Design the deck of a hand-pushed welding cart, 200 a year. Datum: the arm column's axis, y toward the rear.

- Below it, and welded to it, is a frame of 40 mm tubes: lengthwise at x = ±220, crosswise between these at y = −120, 120, 650, 1034 and 1304, and from these out to the sides at y = 278, 650, 1034 and 1304. A 3 mm skirt, flush with the deck's outline, is welded on under its edge.
- A 250 mm square tube column is welded on at the datum. A 400 mm disc closes its top.
- The gas rack's foot reaches x = 392, y = 1409. Its M8 bolts pass at x = 52 and 372, y = 1174 and 1254.
- The control box is held from below by M6 screws at x = −325 and −105, y = 1134 and 1360.
- An M8 earth screw sits at (−335, 1394).
- Shelf legs, 40 mm square, are welded on at x = −375 and −15, y = 274 and 1034.
- A 47 kg welder stands on four castors, one at (73, 364).

Hands and cables touch the edges. The cart may be 1.8 m long and 0.9 m wide.

The frame carries the cart, so the deck only has to bridge its bays and give everything a place. I cut it from 3 mm S235 by laser; it welds straight to the tubes.

One welder castor puts 47 × 9.81 / 4 = 115 N into a bay about 400 mm wide. A simply supported 3 mm plate sags about 0.5 mm there, which is harmless.

The rear part is 790 mm wide, out to the shelf's outer legs, and ends at y = 1416, past the rack's foot. The front edge at y = −213 lies 13 mm ahead of the disc. The nose is 700 mm wide and reaches full width at y = 254, where the legs begin.

The rack and earth holes are 9 mm, the control box holes 6.6 mm. One more 9 mm hole at the datum vents the column, which deck and disc would otherwise close.

The outline is broken 0.5 mm at 45° on both faces, as the plate is too large to tumble. That alone would leave 2 mm of sharp upright edge at each of the four right-angled corners, where it can cut a hand, a leg or a cable. So the laser cuts all the outline's corners to a 3 mm radius. I ask the skirt's designer to have its four corners below ground to the same 3 mm after welding.

The part in CadQuery (millimetres):

```python
"""Deck."""

import cadquery as cq

DECK_T = 3
EDGE_BREAK = 0.5  # at 45 degrees, on the cut edges that a hand or a cable meets
CORNER_R = 3  # on the outline's corners, whose upright edges the chamfer doesn't reach
NOSE_W, DECK_W = 700, 790
DECK_FRONT, STEP_FRONT, STEP_REAR, DECK_REAR = -213, 176, 254, 1416
RACK_W = 360
RACK_Y = 1084
RACK_X = DECK_W / 2 - RACK_W / 2 - 3
RACK_BOLT_X, RACK_BOLT_Y = (-160, 160), (90, 170)
RACK_BOLTS = [(x, y) for x in RACK_BOLT_X for y in RACK_BOLT_Y]
EARTH_AT = (-335, 1394)
BOX_AT = (-215, 1104)
BOX_FEET = [(x, y) for x in (-110, 110) for y in (30, 256)]
METRIC = {2: (0.4, 2.4, 3.8, 1.5), 2.5: (0.45, 2.9, 4.5, 2), 3: (0.5, 3.4, 5.5, 2.5), 4: (0.7, 4.5, 7, 3), 5: (0.8, 5.5, 8.5, 4), 6: (1, 6.6, 10, 5), 8: (1.25, 9, 13, 6)}

DECK_SIDE = [(NOSE_W / 2, DECK_FRONT), (NOSE_W / 2, STEP_FRONT), (DECK_W / 2, STEP_REAR), (DECK_W / 2, DECK_REAR)]
DECK_OUTLINE = DECK_SIDE + [(-x, y) for x, y in DECK_SIDE[::-1]]
DECK_HOLES = [(RACK_X + x, RACK_Y + y) for x, y in RACK_BOLTS] + [EARTH_AT, (0, 0)]  # the last vents the column


def plate(points, thick, holes=(), d=9, radius=0, broken=False):
    part = cq.Workplane("XY").polyline(points).close().extrude(thick)
    if radius:
        part = part.edges("|Z").fillet(radius)
    if broken:
        part = part.faces("<Z or >Z").edges().chamfer(EDGE_BREAK)
    if holes:
        part = part.faces(">Z").workplane(origin=(0, 0, 0)).pushPoints(holes).hole(d)
    return part


deck = (
    plate(DECK_OUTLINE, DECK_T, DECK_HOLES, radius=CORNER_R, broken=True)
    .faces(">Z")
    .workplane(origin=(0, 0, 0))
    .pushPoints([(BOX_AT[0] + x, BOX_AT[1] + y) for x, y in BOX_FEET])
    .hole(METRIC[6][1])
)

result = deck
```
